One retaining piece is to serve two places on a hull-cleaning robot, twice each, so 200 a year.

First place: it holds a swinging arm on the end of its shaft. The arm is of painted aluminium. The arm's bore is 14 mm, the shaft ends 0.2 mm below the arm's outer face, and it has an M5 thread on its axis. The keyway in the arm is 5 mm wide and reaches 9.3 mm from the axis. The key in it reaches 9 mm, and must not creep out.

Second place: it holds a plastic guard on a fixed pin, also with an M5 thread on the axis. The guard has a round recess for it, 19.6 mm across and 2.5 mm deep, and nothing should stand more than 2 mm out of it.

The load is the pull of a hand-tightened M5 screw. Both places are wet with sea water and brush past weed and rope.

The key sets the diameter. It is 5 mm wide and reaches 9 mm, so its outer corners lie √(9² + 2.5²) = 9.34 mm from the axis. A 19 mm disc reaches 9.5 mm, so it shuts the key in. Only the keyway's own corners, at 9.63 mm, peep out by 0.13 mm, and the key can't pass there. The disc also drops into the guard's 19.6 mm recess with 0.3 mm all round.

The thickness is 3.5 mm. A countersink for an M5 flat head takes 2.9 mm of that, so the head lies flush and 0.6 mm of straight hole remains under it. In the guard the disc stands 1 mm proud. Its outer edge has a 0.8 mm chamfer, so rope and weed slide over it.

On the shaft the cap bears on the arm and not on the shaft's end, which is 0.2 mm lower, so the screw really clamps the arm. It is turned from 316 bar, which suits sea water and stainless screws. The aluminium arm would corrode under it where the paint is hurt, so there the cap goes on with jointing compound under it.

The part in CadQuery (millimetres):

```python
"""Small cap."""

import cadquery as cq

CLEAR = {3: 3.4, 4: 4.5, 5: 5.5, 6: 6.6}  # ISO 273, medium
SINK = {3: 6.8, 4: 9, 5: 11.3, 6: 13.5}  # countersinks for ISO 10642
CAP_T = 3.5
SMALL_CAP_D = 19

d = SMALL_CAP_D
m = 5

disc = (
    cq.Workplane("XY")
    .circle(d / 2)
    .extrude(CAP_T)
    .edges(">Z")
    .chamfer(0.8)
    .faces(">Z")
    .workplane(origin=(0, 0, CAP_T))
    .cskHole(CLEAR[m], SINK[m], 90)
)

result = disc
```
